Inside a robot's tilting head, two 6004 ball bearings (20 × 42 × 12 mm) carry a gear shaft in a plain 42 mm bore. A collar on the shaft, 25 mm across, holds their inner rings 66 mm apart. The outer rings need something to hold them apart too, without ever forcing them wider than the inner ones. It may touch neither the shaft nor the inner rings, which are 27 mm across at their faces. The gears push along the shaft with no more than about 100 N, and everything runs in oil. The yearly need is 400.

A plain tube does this job. Shoulders in the bore would stop both bearings from going in from one end.

Length is the one size that matters. At 65.6 mm the tube is 0.4 mm shorter than the shaft's collar, so it cannot load the balls against each other, and a sawn end is good enough. Outside, 41 mm leaves 0.5 mm all round in the bore, so it slides in with the shaft. Inside, 36 mm stays well clear of the inner rings and the turning collar.

The 2.5 mm wall has a section of 302 mm², so 100 N is 0.3 MPa. Strength decides nothing, and 6061 tube is sawn to length. Both ends are then deburred, inside and out, and the tube is washed, because the oil would carry a loose burr or chip into the bearings.

The model, in CadQuery:

```python
"""A6 bearing tube."""

import cadquery as cq

END_PLAY = 0.2
GEAR_FLOOR = 126

A6_BEARING, A6_BEARING_X = (20, 42, 12), 36  # a 6004's bore, outside and width, and where the first one starts along the shaft; the second ends at GEAR_FLOOR
A6_TUBE, A6_TUBE_L = (41, 36), GEAR_FLOOR - A6_BEARING_X - 2 * (A6_BEARING[2] + END_PLAY)  # it keeps the outer rings apart


def make_sleeve(bore, d, length):
    return cq.Workplane("XY").circle(d / 2).circle(bore / 2).extrude(length)


result = make_sleeve(*A6_TUBE[::-1], A6_TUBE_L)
```
